This bracket hangs one gearmotor and its wheel under the floor of a small cart; 20 are needed a year. Taking the output axis at the gearbox's face as datum, with x toward the motor can and y up, the gearbox has a boss 10 mm across and M3 threads at x -7 and 42, y ±11.5, and the floor's underside is at y 24.25 with M3 inserts at x -7 and 10, 20.5 and 31.5 mm inboard of the face. The can behind the gearbox reaches up to y 16.5, and the wheel, 27 mm outboard, can push up with 142 N when someone leans on the cart's edge beside it.

Two faces at right angles, one to the gearbox and one to the floor, make this a single bend. At twenty a year, laser-cut sheet needs no tool. I use 2 mm 5052-H32, which bends to an inside radius of 2 mm.

The wheel's 142 N acts about 29 mm outside the line where the flange starts to bear on the floor, so the bend sees 4.1 N m. If only 35 mm of its width round the axle works, that is 4,118/(35 × 2²/6) = 176 MPa, against a yield near 190 MPa: a thin margin, but for the worst lean. The four floor screws straddle the axle, where the load is.

The flange runs inboard over the motor and clears the can by 5.7 mm. A 10.3 mm hole locates the boss. The free corners are rounded, and the plate has an oval window 37 mm from the axle.

The model, in CadQuery:

```python
"""Right bracket."""

import cadquery as cq

TYRE_D = 67.5
BODY_Z = 58  # underside above the table
AXLE_Z = TYRE_D / 2
M3_CLEAR = 3.4
MOTOR_SCREWS = [(x, y) for x in (-7, 42) for y in (-11.5, 11.5)]
SHEET, BEND_R = 2, 2
BRACKET_X0, BRACKET_X1, BRACKET_DROP, BRACKET_R = -13, 48.5, 15, 8
BRACKET_TOP = BODY_Z - AXLE_Z
OVAL, OVAL_AT = (13.5, 11), (36.7, 1.5)
BOSS_HOLE = 10.3
FLANGE_L, FLANGE_R = 37, 3
FLANGE_SCREWS = [(x, depth) for x in (-7, 10) for depth in (20.5, 31.5)]

inner, outer = BRACKET_TOP - SHEET, BRACKET_TOP
bracket = (
    cq.Workplane("YZ", origin=(BRACKET_X0, 0, 0))
    .moveTo(-BRACKET_DROP, 0)
    .lineTo(inner - BEND_R, 0)
    .tangentArcPoint((inner, -BEND_R), relative=False)
    .lineTo(inner, -FLANGE_L)
    .lineTo(outer, -FLANGE_L)
    .lineTo(outer, -BEND_R)
    .tangentArcPoint((inner - BEND_R, SHEET), relative=False)
    .lineTo(-BRACKET_DROP, SHEET)
    .close()
    .extrude(BRACKET_X1 - BRACKET_X0)
)
bracket = bracket.edges("|Z").edges("<Y").fillet(BRACKET_R)
bracket = bracket.edges("|Y").edges("<Z").fillet(FLANGE_R)

motor_holes = (
    cq.Workplane("XY")
    .circle(BOSS_HOLE / 2)
    .pushPoints(MOTOR_SCREWS)
    .circle(M3_CLEAR / 2)
    .extrude(SHEET)
)
oval = cq.Workplane("XY").pushPoints([OVAL_AT]).slot2D(*OVAL).extrude(SHEET)
flange_holes = (
    cq.Workplane("XZ", origin=(0, outer, 0))
    .pushPoints([(x, -depth) for x, depth in FLANGE_SCREWS])
    .circle(M3_CLEAR / 2)
    .extrude(SHEET, both=True)
)

result = bracket.cut(motor_holes).cut(oval).cut(flange_holes)
```
